- Protects a motor's bare shaft and key from knocks and fingers between factory and customer, and is then thrown away.
- Shaft: 14 mm, standing 27.3 out from the face of the rubber seal around it, which must not be pressed. Within 2.3 of that face it widens to 15.
- Key: 5 wide, its top 9 from the axis, lying 5.8 to 25.8 from that face.
- It must go on and come off by hand, and stay on when the box is shaken.
- It must not scratch a ground surface.
- 30,000 a year, at the lowest possible cost.

A throwaway guard that must not scratch points to soft LDPE, moulded in a plain two-part mould with no slides.

The cap is 17 across and 27.5 long with a 0.9 wall. Its inside is 26.6 deep, so the shaft's end stops it 0.7 short of the seal. A length of 28 would leave 0.2, which is too little: a depth of 27 moulded in LDPE can vary by about 0.3, and a deep cap would press on the seal. A channel on one side makes room for the key. It is 5.4 wide at the mouth and 9.7 from the axis.

A full-length tight bore would be hard to push on. Three thin ribs grip the shaft instead. They start clear of it at the mouth, which guides the cap on, and lean in to about 0.14 of interference near the end. The ribs are too squat to bend, at 0.9 wide and about 0.4 high, but the soft wall bows between them, so shaft tolerance hardly matters. The 0.7° draft also makes the channel nip the key lightly toward the closed end. Outer edges there are rounded by 0.9.

The model, in FreeCAD:

```python
"""Shaft cap. z = 0 is its open mouth, which stops 0.7 out from the seal's face; z runs to the closed end, and the key's channel lies toward +x."""

import math
import FreeCAD as App
import Part
from FreeCAD import Vector

SHAFT_D = 14
FINE_DRAFT = 0.7
CAP_D, CAP_L, CAP_WALL, CAP_KEY_W, CAP_KEY_H = 17, 27.5, 0.9, 7.2, 10.6


def arc(x, y, z, radius, start, end):
    """An arc about (x, y, z) from start to end, in degrees."""
    angles = [math.radians(a) for a in (start, (start + end) / 2, end)]
    return Part.Arc(*[Vector(x + radius * math.cos(a), y + radius * math.sin(a), z) for a in angles]).toShape()


def cap_outline(inset, z=0):
    r = CAP_D / 2 - inset
    right = CAP_KEY_H - inset
    side = CAP_KEY_W / 2 - inset
    corner = 1.6 - inset
    blend = 1.5 + inset
    # centres of the key's corners and of the blends between key and round
    corner_x, corner_y = right - corner, side - corner
    blend_y = side + blend
    blend_x = math.sqrt((r + blend) ** 2 - blend_y ** 2)
    a = math.degrees(math.atan2(blend_y, blend_x))
    return Part.Wire([
        arc(0, 0, z, r, a, 360 - a),
        arc(blend_x, -blend_y, z, blend, 180 - a, 90),
        Part.LineSegment(Vector(blend_x, -side, z), Vector(corner_x, -side, z)).toShape(),
        arc(corner_x, -corner_y, z, corner, -90, 0),
        Part.LineSegment(Vector(right, -corner_y, z), Vector(right, corner_y, z)).toShape(),
        arc(corner_x, corner_y, z, corner, 0, 90),
        Part.LineSegment(Vector(corner_x, side, z), Vector(blend_x, side, z)).toShape(),
        arc(blend_x, blend_y, z, blend, 270, 180 + a),
    ])


def drafted(inset, height, angle):
    """The cap's outline raised by height, its walls leaning in by angle."""
    lean = height * math.tan(math.radians(angle))
    return Part.makeLoft([cap_outline(inset), cap_outline(inset + lean, height)], True, True)


def fillet_top(body, height, radius):
    return body.makeFillet(radius, [e for e in body.Edges if e.CenterOfMass.z > height - 0.01])


def cap_room():
    """The cap's inside, with three ribs that grip the shaft."""
    height = CAP_L - CAP_WALL
    room = fillet_top(drafted(CAP_WALL, height, FINE_DRAFT), height, 0.3)
    rib = [(CAP_D / 2, 1.5), (CAP_D / 2, CAP_L), (SHAFT_D / 2 - 0.15, CAP_L), (SHAFT_D / 2 + 0.1, 4), (CAP_D / 2 - CAP_WALL + 0.1, 1.5)]
    points = [Vector(x, -CAP_WALL / 2, z) for x, z in rib]
    body = Part.Face(Part.makePolygon(points + points[:1])).extrude(Vector(0, CAP_WALL, 0))
    for angle in (75, 180, 285):
        room = room.cut(body.rotated(Vector(0, 0, 0), Vector(0, 0, 1), angle))
    return room


cap = fillet_top(drafted(0, CAP_L, FINE_DRAFT), CAP_L, 0.9)
cap = cap.cut(cap_room())

result = cap
Part.show(result)
```
